This upright closes the left side of a boarded, gabled front frame on an outdoor animal house. Heights are from its foot, widths from its outer edge.

- The outer edge lies against a 20 mm post. Two 3.5 x 40 mm screws come through the post at 52.4 and 274.4 mm.
- Two 16 mm thick rails meet the inner edge, their shoulders 32 mm from the outer edge. Their tenons are 15 mm long and 7.5 mm thick, at heights 0 to 22 and 301.6 to 314.6 mm.
- A rafter, 30 mm deep and sloping at 15°, is tenoned in at the top with the same tenon.
- Wall boards 7 mm thick enter the inner edge by 7.5 mm, from 22 mm upward, and must slide as they swell.
- The roof's underside is at 377.8 mm at the outer edge and rises inward at 15°.
- An animal may push the wall with 50 N. Rain; 5,000 a year.

Everything meets this piece on its two edges, so the work is keeping the cuts apart. It is spruce, 32 x 16 mm, crosscut, routed and drilled in a jig, then painted.

The inner edge has a groove 7.7 mm wide and 8 mm deep, which gives the boards 0.7 mm of play in thickness. Three mortises of the same width go 15.5 mm deep. The lowest runs out at the foot and the rafter's runs out at the top, so those members finish flush with the stile's ends.

The post screws need pilots 20.7 mm deep. Behind a mortise only 16.5 mm of wood remains, so the pilots stand between the mortises; there they stop 3.3 mm short of the groove. The top is sawn at 15° to follow the roof.

CAD program (OpenSCAD, mm):

```openscad
// House stile.

$fn = 96;

POST_T = 20;
STILE_W = 32;
RAIL_W = 30;
FRAME_T = 16;
EASE = 1;
TENON_T = 7.5;
MORTISE = 15.5;
SLOT = TENON_T + 0.2;  // mortises and grooves: a glued fit on a tenon, and 0.7 of play on a wall board
NIP = 0.6;
OPEN = -NIP;  // a mortise that runs out at the end of its stile
GROOVE = 8;
TIE_GROOVE = 5;
HEAD = 12;
PILOT = 2.3;
PANEL_L = 40;
TIP = 0.7;
HOUSE_H = 800;
SLOPE = 15;
TAN = tan(SLOPE);
COS = cos(SLOPE);
HOUSE_SCREWS = [480, 702];
DOOR_H = 254;
LEAF_T = 1.2;
LEAF_GAP = 0.4;
GAP = 2 * LEAF_T + LEAF_GAP;
TRAY_H = 32;
HEADROOM = 2;
LOW_TRAY = 40;
TRAY_SLOT = TRAY_H + HEADROOM;
OPENING_H = DOOR_H + 2 * GAP;
FRONT_Z = LOW_TRAY + TRAY_SLOT;
LOW_TOP = FRONT_Z + RAIL_W + OPENING_H;
HIGH_TRAY = LOW_TOP + RAIL_W;  // underside of a tray that slides out below this frame, over the next rail down
HOUSE_Z = HIGH_TRAY + TRAY_SLOT;
TIE_Z = HOUSE_Z + RAIL_W + OPENING_H;
WALL_Z = HOUSE_Z + RAIL_W - GROOVE;  // the wall's first board
EPS = 0.01;

// A routed groove or mortise up the inner edge; its round ends lie beyond start and end.
module slot(foot, start, end, depth) {
    hull()
        for (z = [start, end])
            translate([STILE_W - depth, 0, z - foot])
                rotate([0, 90, 0])
                    cylinder(d = SLOT, h = depth + EPS);
}

function mortise(z, below, above) =
    [z + below + NIP, z + RAIL_W - above - NIP, MORTISE];

foot = HOUSE_Z;
top = HOUSE_H + POST_T * TAN;
rafter_z = top + STILE_W * TAN - RAIL_W / COS;

slots = [
    mortise(HOUSE_Z, OPEN, GROOVE),
    mortise(TIE_Z, HEAD, TIE_GROOVE),
    [rafter_z, top + STILE_W, MORTISE],
    [WALL_Z, top, GROOVE],
];

// An upright with its outer edge on x = 0; heights are given from the floor.
difference() {
    linear_extrude(height = top - foot + STILE_W)
        translate([STILE_W / 2, 0])
            offset(r = EASE)
                square([STILE_W - 2 * EASE, FRAME_T - 2 * EASE], center = true);

    // the top, sawn to the slope of the roof
    translate([0, 0, top - foot])
        rotate([0, -SLOPE, 0])
            translate([-STILE_W, -FRAME_T, 0])
                cube([3 * STILE_W, 2 * FRAME_T, 2 * STILE_W]);

    for (span = slots)
        slot(foot, span[0], span[1], span[2]);

    // pilots
    for (z = HOUSE_SCREWS)
        translate([-EPS, 0, z - foot])
            rotate([0, 90, 0])
                cylinder(d = PILOT, h = PANEL_L - POST_T + TIP + EPS);
}
```
